- Small driving gear in a robot's wrist, used in three places: on two motors and on one intermediate shaft.
- Meshes with a 30-tooth wheel of module 0.8, 20° pressure angle, at 21.6 mm centres. The wheel's 8 mm wide teeth lie 11 to 19 mm from the pinion's shaft shoulder.
- Shaft: 8 mm, 18.5 long from the shoulder, with a 2 mm parallel key and an M4 end screw with a washer.
- On the intermediate shaft, the shoulder is a ball bearing's inner ring, 12.9 mm outside.
- The motor's pinion passes through a 24 mm hole.
- Up to 5,000 rpm both ways, in grease; worst torque 1.7 N m.
- 4,500 a year.

Centres of 21.6 mm with a 30-tooth wheel of module 0.8 leave 24 teeth for the pinion. It measures 20.8 mm over the tips and passes the 24 mm hole.

At 1.7 N m the tooth force is 1.7 / 0.0096 = 177 N. Bending stress is about 177 / (8 × 0.8 × 0.34) = 81 MPa, which is low for 16MnCr5. I case-harden it for wear, since it reverses all day in grease.

The blank is turned with a plain hub, 11 mm long, that brings the teeth level with the wheel. The hub is 12.8 mm across, so on the intermediate shaft it presses only on the bearing's inner ring. The keyway is 1 mm deep and leaves 1.4 mm of hub over it.

The whole pinion is 19 mm long, 0.5 more than the shaft, so the end screw clamps the gear and not the shaft's end. One shape serves all three places. Teeth are hobbed before hardening, with a little thinning for backlash.

The part in build123d (millimetres):

```python
"""Wrist spur pinion."""

from functools import cache
from math import acos, cos, degrees, pi, radians, sin, tan
from typing import NamedTuple
from build123d import *

LEAD_IN = 0.5  # chamfer at the mouth of a seat
SEAL_LEAD = (1.75, 3)  # across and along the cone that leads a shaft into a lip seal, DIN 3760
PITCH = {3: 0.5, 4: 0.7, 5: 0.8, 6: 1.0, 8: 1.25, 10: 1.5, 12: 1.75, 20: 1.5}
KEY = {8: (2, 1.2, 1.0), 11: (4, 2.5, 1.8), 12: (4, 2.5, 1.8), 14: (5, 3, 2.3), 19: (6, 3.5, 2.8)}  # DIN 6885: width, depth in shaft, in hub
WAY = {"+X": (1, 0, 0), "-X": (-1, 0, 0), "+Y": (0, 1, 0), "-Y": (0, -1, 0), "+Z": (0, 0, 1), "-Z": (0, 0, -1)}
MIDDLE = (0, 0)
CUT = Mode.SUBTRACT


def polar(radius, angle, centre=MIDDLE):
    return centre[0] + radius * cos(radians(angle)), centre[1] + radius * sin(radians(angle))


def bolt_circle(d, count, start=0, centre=MIDDLE):
    return [polar(d / 2, start + 360 * k / count, centre) for k in range(count)]


def corners(u0, u1, v0, v1):
    return [(u0, v0), (u1, v0), (u1, v1), (u0, v1)]


def clipped(u0, u1, v0, v1, clip):
    """A rectangle with its corners cut off at 45 degrees."""
    return [(u0 + clip, v0), (u1 - clip, v0), (u1, v0 + clip), (u1, v1 - clip),
            (u1 - clip, v1), (u0 + clip, v1), (u0, v1 - clip), (u0, v0 + clip)]


def octagon(flats, centre=MIDDLE, clip=None):
    (u, v), half = centre, flats / 2
    return clipped(u - half, u + half, v - half, v + half, clip or half * (1 - tan(pi / 8)))


def outline(points, radius=0):
    """A polygon with rounded corners; a third number on a point is its own radius."""
    turns = []
    for k, point in enumerate(points):
        before, here, after = (Vector(p[:2]) for p in (points[k - 1], point, points[(k + 1) % len(points)]))
        r = point[2] if len(point) > 2 else radius
        a, b = (before - here).normalized(), (after - here).normalized()
        half = radians(a.get_angle(b)) / 2
        turns.append([here + a * (r / tan(half)), here + (a + b).normalized() * (r / sin(half) - r),
                      here + b * (r / tan(half))] if r else [here])
    edges = []
    for turn, following in zip(turns, turns[1:] + turns[:1]):
        if len(turn) == 3:
            edges.append(Edge.make_three_point_arc(*turn))
        edges.append(Edge.make_line(turn[-1], following[0]))
    return Face(Wire(edges))


def across(axis, at):
    """The sketch plane across an axis. Its coordinates are (y, z), (x, z) or (x, y)."""
    return {"X": Plane.YZ.offset(at), "Y": Plane.XZ.offset(-at), "Z": Plane.XY.offset(at)}[axis]


def on(way, level, points=(MIDDLE,), spin=0):
    """Places on a face that looks along `way`, each with its z that way."""
    plane = across(way[1], level)
    return [Plane(plane.from_local_coords(p), plane.x_dir, WAY[way]).location * Rot(0, 0, spin) for p in points]


def prism(sketch, axis, start, end, edge=0):
    """A sketch extruded along an axis; `edge` rounds the rim at its end."""
    run = Vector(WAY["+" + axis]) * (end - start)
    solid = Solid.extrude(across(axis, start) * sketch, run)
    return solid.fillet(edge, solid.faces().sort_by(Axis((0, 0, 0), run))[-1].edges()) if edge else solid


def pad(sketch, axis, start, end, mode=Mode.ADD, edge=0):
    if edge:
        add(prism(sketch, axis, start, end, edge), mode=mode)
    else:
        extrude(across(axis, start) * sketch, amount=end - start, dir=WAY["+" + axis], mode=mode)


class Round(NamedTuple):
    """A turned shape along z: where it starts, then (diameter, end) steps outside and in the bore."""

    start: float
    outside: list
    bore: list = ()
    chamfer: float = LEAD_IN
    cone: str = ""  # the end that goes into a lip seal
    mouth: float = 0  # a wide chamfer where the bore starts
    cove: float = 0  # a slope across the corner where its first step ends

    @property
    def end(self):
        return self.outside[-1][1]

    def profile(self):
        def stairs(steps):
            starts = [self.start] + [z for _, z in steps]
            return [p for (d, z), z0 in zip(steps, starts) for p in ((d / 2, z0), (d / 2, z))]

        sharp = stairs(self.outside) + stairs(self.bore or [(0, self.end)])[::-1]
        broken, cone = [], {"-Z": 0, "+Z": 2 * len(self.outside) - 1}.get(self.cone)
        for k, point in enumerate(sharp):
            a, b = Vector(sharp[k - 1]) - Vector(point), Vector(sharp[(k + 1) % len(sharp)]) - Vector(point)
            wide = {sharp[-1]: self.mouth, sharp[-2]: self.cove}.get(point)
            size = wide or min(self.chamfer, 0.4 * a.length, 0.4 * b.length)
            if wide or size and point[0] and b.cross(a).Z > 0:
                broken += [tuple(Vector(point) + side.normalized() * (SEAL_LEAD[side.X == 0] if k == cone else size))[:2] for side in (a, b)]
            else:
                broken.append(point)
        return broken


def turned(shape, mode=Mode.ADD):
    revolve(Plane.XZ * outline(shape.profile()), Axis.Z, mode=mode)


class Cut(NamedTuple):
    """A machined feature. The tool comes from `way`, enters at `level` and goes `depth` in."""

    kind: str
    name: str
    way: str
    level: float
    depth: float
    d: float = 0
    at: list = (MIDDLE,)
    sketch: Face = None
    slanted: list = ()

    @property
    def places(self):
        return self.slanted or on(self.way, self.level, self.at)

    @property
    def floor(self):
        return self.level - self.depth * (1 if self.way[0] == "+" else -1)

    @property
    def seats(self):
        return on(self.way, self.floor, self.at)

    @property
    def drill_depth(self):
        return self.depth + {"tap": 2 * PITCH.get(self.d, 0), "ream": 1}.get(self.kind, 0)


def tapped(name, way, level, depth, size, points):
    return Cut("tap", name, way, level, depth, size, points)


class Gear(NamedTuple):
    """Spur teeth of 20 degrees between two stations, with a gap on +x."""

    module: float
    teeth: int
    start: float
    end: float

    @property
    def tip(self):
        return self.module * (self.teeth + 2)

    @property
    def backlash(self):
        return 0.05 * self.module


def cut_teeth(gear):
    pitch, pressure, step = gear.module * gear.teeth / 2, radians(20), 360 / gear.teeth
    base, root, beyond = pitch * cos(pressure), pitch - 1.25 * gear.module, gear.tip / 2 + 0.1 * gear.module
    low = max(base, pitch - gear.module)

    def half_gap(r):
        roll = acos(base / r)
        return step / 4 + degrees(gear.backlash / 2 / pitch + tan(roll) - roll - tan(pressure) + pressure)

    left, right = ([polar(r, side * half_gap(r)) for r in (low, pitch, beyond)] for side in (1, -1))
    bottom = [right[0], *[polar(root, side * 0.65 * half_gap(low)) for side in (-1, 1)], left[0]]
    gap = Face(Wire([*[Edge.make_line(a, b) for a, b in zip(bottom, bottom[1:])], Edge.make_three_point_arc(*left),
                     Edge.make_line(left[2], right[2]), Edge.make_three_point_arc(*right[::-1])]))
    space = prism(gap, "Z", gear.start, gear.end)
    add([Rot(0, 0, k * step) * space for k in range(gear.teeth)], mode=CUT)


def keyway(shaft, start, end):
    width, _, depth = KEY[shaft]
    pad(outline(corners(0, shaft / 2 + depth, -width / 2, width / 2)), "Z", start, end, CUT)


class Servo(NamedTuple):
    """An AC servo motor with brake and absolute encoder. Its face is z = 0, and the shaft points to +z."""

    frame: float
    flange: float
    lengths: tuple  # to the back of the stator, of the brake and of the encoder
    pilot: tuple  # diameter, height
    o_ring: float
    bolt_circle: float
    screw: int
    shaft: int
    shoulder: tuple  # diameter, station
    shaft_end: float
    end_screw: int

    def bolts(self, centre=MIDDLE):
        return bolt_circle(self.bolt_circle, 4, 45, centre)

    def face(self, centre=MIDDLE, more=0):
        return outline(octagon(self.frame + 2 * more, centre, self.frame / 10), 2)

    @property
    def end_thread(self):
        return tapped("shaft end", "+Z", self.shaft_end, 2.75 * self.end_screw, self.end_screw, [MIDDLE])


WRIST_SERVO = Servo(60, 7, (52, 78, 96), (40, 3), 45, 70, 5, 8, (11, 6), 24.5, 4)


def make_keyed_gear(blank, teeth):
    with BuildPart() as part:
        turned(blank)
        keyway(blank.bore[0][0], blank.start, blank.bore[0][1])
        cut_teeth(teeth)
    return part.part


WRIST_PINION_TEETH = Gear(0.8, 24, 11, 19)


def wrist_blank(teeth, hub):
    return Round(0, [(hub, teeth.start), (teeth.tip, teeth.end)], [(WRIST_SERVO.shaft, teeth.end)], 0.3)


WRIST_PINION = wrist_blank(WRIST_PINION_TEETH, 12.8)


@cache
def make_wrist_pinion():
    return make_keyed_gear(WRIST_PINION, WRIST_PINION_TEETH)


def point(frame, *p):
    return list((frame * Pos(*p)).position)


result = make_wrist_pinion()
```
